- The rotating disc of a motor's holding brake: clamped between two steel faces, it must hold at least 17 N m.
- Datum: friction face of the fixed plate, z = 0, with the armature on the positive side.
- Fixed plate: ring from 75 to 108 mm diameter. Armature: flat from 34 to 108 mm, at z = 4 closed and 4.15 released.
- Three sleeves of 7.8 mm diameter stand on a 100 mm circle.
- Steel hub: 16 teeth, root 37, tip 42 mm, 20° flanks; full teeth from z = −15 to 1.75. The disc slides on it; half a degree of play is allowed.
- Clamping force: 882 N new, 860 N worn.
- Turns at up to 3000 r/min when released. 10,000 a year.

Torque grows with radius, so the lining lies as far out as the sleeves allow. At 91 mm diameter it clears them by 0.6 mm. It grips from 75 mm outward, a mean radius of 41.5 mm. With a friction of 0.28 and a worn lining, 2 × 0.28 × 860 × 0.0415 gives 20 N m.

The disc is phenolic friction compound, hot-pressed with its spline in place and faced to 4 mm, because thickness sets the brake's gap. The web lies 0.4 mm back from the armature, so only the rim grips on that side too.

A boss of 50 mm diameter reaches 4 mm into the fixed plate's bore and lengthens the spline. At 32.9 N m, the torque of a new brake at a friction of 0.45, the compound's highest, each tooth carries about 104 N, or roughly 10 MPa. The spline has 0.12 mm play across a tooth at its armature end and a slight taper, wider toward the boss, for release from the die. The hub's full teeth end at z = 1.75, where the play is 0.15 mm, or about 0.47° at the shaft. With 0.15 mm at the armature end, it would be 0.18 mm there, or about 0.56°: 0.06° more than is allowed.

CAD program (CadQuery, mm):

```python
"""Friction disc."""

import math
import cadquery as cq

DISC_T = 4
LINING_BORE = 75
DISC_D = 91
DISC_BOSS = (50, 4)  # diameter and length
DISC_RELIEF = 0.4
DISC_STOCK = 0.25
SPLINE = dict(teeth=16, root=37, tip=42, flank=20, corner=0.5)
HUB_PLAY = 0.12  # across a tooth, at the narrow end of the spline's taper; 0.15 where the hub's full teeth end


def turned_about(points, angle):
    """Points (x, y) turned about the origin."""
    c, s = math.cos(math.radians(angle)), math.sin(math.radians(angle))
    return [(x * c - y * s, x * s + y * c) for x, y in points]


def all_round(side, count):
    """The outline of a star, from one side of the ray that lies on the x axis."""
    ray = [(x, -y) for x, y in side[::-1]] + side
    return [p for k in range(count) for p in turned_about(ray, 360 * k / count)]


def spline(grow=0.0):
    """The teeth of the brake hub, grown all round."""
    s, flank = SPLINE, math.radians(SPLINE["flank"])
    pitch_r = (s["root"] + s["tip"]) / 4
    half = math.pi * pitch_r / s["teeth"] / 2 + grow / math.cos(flank)
    side = [(r, half - (r - pitch_r) * math.tan(flank)) for r in (s["tip"] / 2 + grow, s["root"] / 2 + grow)]
    points = all_round(side, s["teeth"])
    return cq.Sketch().polygon(points + points[:1]).vertices().fillet(s["corner"])


def disc_blank():
    """The friction disc as pressed. Its web lies back from the armature, so that only the rim grips."""
    r, top, web, (boss, boss_l) = DISC_D / 2, DISC_T + DISC_STOCK, DISC_T - DISC_RELIEF, DISC_BOSS
    blank = (
        cq.Workplane("XZ")
        .polyline([
            (0, -boss_l), (boss / 2 - 0.3, -boss_l), (boss / 2, 0),
            (LINING_BORE / 2 - 2, 0), (LINING_BORE / 2 - 1, -DISC_STOCK), (r, -DISC_STOCK),
            (r - 0.1, top), (LINING_BORE / 2, top), (LINING_BORE / 2 - 1, web), (0, web),
        ])
        .close()
        .revolve(360, (0, 0, 0), (0, 1, 0))
        .edges("%CIRCLE")
        .filter(lambda e: abs(e.radius() - boss / 2) < 1e-3)
        .fillet(1)
    )
    teeth = (
        cq.Workplane("XY")
        .placeSketch(
            spline(HUB_PLAY / 2 + 0.07).moved(cq.Location(cq.Vector(0, 0, -boss_l))),
            spline(HUB_PLAY / 2).moved(cq.Location(cq.Vector(0, 0, web))),
        )
        .loft(ruled=True)
    )
    return blank.cut(teeth)


disc = disc_blank()
for z in (-1, DISC_T):
    disc = disc.cut(
        cq.Workplane("XY", origin=(0, 0, z)).circle(DISC_D).circle(DISC_BOSS[0] / 2 + 3).extrude(1)
    )

result = disc
```
